A floor-cleaning robot's battery is changed from below through an opening, which this part closes flush.

Datum: centre line, the opening's rear edge, and the outer face. Dimensions in mm.
- Opening 148.3 × 57.8, corner radius 8.15, recess 4.1 deep.
- The surrounding floor is 2 thick. Above it, the front wall has two windows 12.8 wide at x ±25.
- Bosses for 2.2 mm screws at x ±39, 10.15 from the rear edge, with faces 4.1 deep.
- The battery, 137 × 37.4 and 195 g, rests on the part 4 above the outer face, from 17.6 to 55 forward. Foam above it is squeezed by 0.5.
- Two brush dishes, 2 deep and 36 in radius at the outer face, are centred at x ±94, 60.15 forward. They must continue across the part.
- Dusty floors, occasional knocks, opened with a screwdriver.
- 100,000 a year.

The cover has to fill a shallow recess, carry a 2 N battery and come off with few screws. Two tongues, 12 mm wide, hook 2.6 mm past the front edge and over the surrounding floor, so two screws at the rear are enough. They sit 0.15 mm clear of that floor and taper toward their tips, so the cover can be tilted in.

I mould it in ABS. The plate is 148 × 57.5 mm, which leaves a 0.15 mm seam all round. A solid slab 4 mm thick would sink and cool slowly, so the inside is hollowed to a 2 mm floor with a 1.6 mm rim. Four ribs, 1.2 mm thick, rise to the battery's level and carry it. The brush dishes cut 2 mm into the front corners. There I leave the back solid up to the rim, which keeps 2 mm of wall. The screw heads sink into 4.7 mm pockets, and each screw cup stands 0.1 mm proud to bear on its boss.

CAD program (CadQuery, mm):

```python
"""Battery cover, as it sits in the robot: x = 0 is the centre line, +y is forward and +z up.
The opening's rear edge lies at y = 31.85, and the outer face at z = 8, facing down."""

import math
import cadquery as cq

SIDES = (1, -1)  # right, left
DRAFT = 0.6  # degrees, on the outer edge, the hollow's walls and the screw cups; ribs, tongues and screw holes are straight
SLOPE = math.tan(math.radians(DRAFT))
WALL = 2
THIN = 1.6  # rim
FLOOR = 8  # underside above the ground
DECK = FLOOR + WALL
SMALL_CLEAR = 2.4
SMALL_SINK = 4.7
COVER_W, COVER_Y0, COVER_Y1, COVER_CORNER, COVER_TOP = 148, 32, 89.5, 8, 12
COVER_SCREW, COVER_TONGUE_X, COVER_TONGUE_W, COVER_TONGUE_Z = (39, 42), 25, 12, DECK + 0.15
DISH_AT, DISH_R, DISH_DEPTH = (94, 92), 36, 2

COVER_L = COVER_Y1 - COVER_Y0
COVER_MID = (COVER_Y0 + COVER_Y1) / 2


def pairs(*points):
    return [(s * x, y) for x, y in points for s in SIDES]


def oblong(width, length, radius):
    return cq.Sketch().rect(width, length).vertices().fillet(radius)


def rods(d, start, end):
    """Straight rounds at the two screws."""
    return (
        cq.Workplane("XY", origin=(0, 0, start))
        .pushPoints(pairs(COVER_SCREW))
        .circle(d / 2)
        .extrude(end - start)
    )


def dishes(wall):
    dish = cq.Solid.makeCone(
        DISH_R + (3.5 + wall) / 2,
        DISH_R + (wall - 7) / 2,
        DISH_DEPTH + 1,
        cq.Vector(0, 0, FLOOR - 1 + wall),
        cq.Vector(0, 0, 1),
    )
    return cq.Workplane("XY").pushPoints(pairs(DISH_AT)).eachpoint(lambda loc: dish.moved(loc))


cover = (
    cq.Workplane("XY", origin=(0, COVER_MID, FLOOR))
    .placeSketch(oblong(COVER_W, COVER_L, COVER_CORNER))
    .extrude(COVER_TOP - FLOOR, taper=DRAFT)
)

# hollowed between the rim, the ribs under the pack and the screw cups
cups = (
    cq.Workplane("XY", origin=(0, 0, DECK - 1))
    .pushPoints(pairs(COVER_SCREW))
    .circle((SMALL_SINK + 3) / 2 + SLOPE * (COVER_TOP - DECK + 2))
    .extrude(COVER_TOP - DECK + 2, taper=DRAFT)
)
ribs = (
    cq.Workplane("XY", origin=(0, COVER_Y0, DECK - 1))
    .pushPoints([(x, 0) for x in (-50, -17, 17, 50)])
    .box(1.2, COVER_L, COVER_TOP - DECK + 1, centered=(True, False, False))
)
hollow = (
    cq.Workplane("XY", origin=(0, COVER_MID, COVER_TOP))
    .placeSketch(oblong(COVER_W - 2 * THIN, COVER_L - 2 * THIN, COVER_CORNER - THIN))
    .extrude(DECK - COVER_TOP, taper=DRAFT)
    .cut(dishes(WALL + 0.1))
    .cut(cups)
    .cut(ribs)
)
cover = cover.cut(hollow).cut(dishes(0))

cover = (
    cover.union(rods(SMALL_SINK + 1, COVER_TOP, COVER_TOP + 0.1))  # bears on the chassis's boss
    .cut(rods(SMALL_SINK, FLOOR, DECK))
    .cut(rods(SMALL_CLEAR, FLOOR, COVER_TOP + 1))
)

for x, y in pairs((COVER_TONGUE_X, COVER_Y1)):
    tongue = (
        cq.Workplane("YZ", origin=(x, y, 0))
        .polyline([
            (-1, COVER_TONGUE_Z),
            (2.6, COVER_TONGUE_Z),
            (2.6, DECK + 1.1),
            (0.2, COVER_TOP - 0.3),
            (-1, COVER_TOP - 0.3),
        ])
        .close()
        .extrude(COVER_TONGUE_W / 2, both=True)
    )
    cover = cover.union(tongue)

result = cover
```
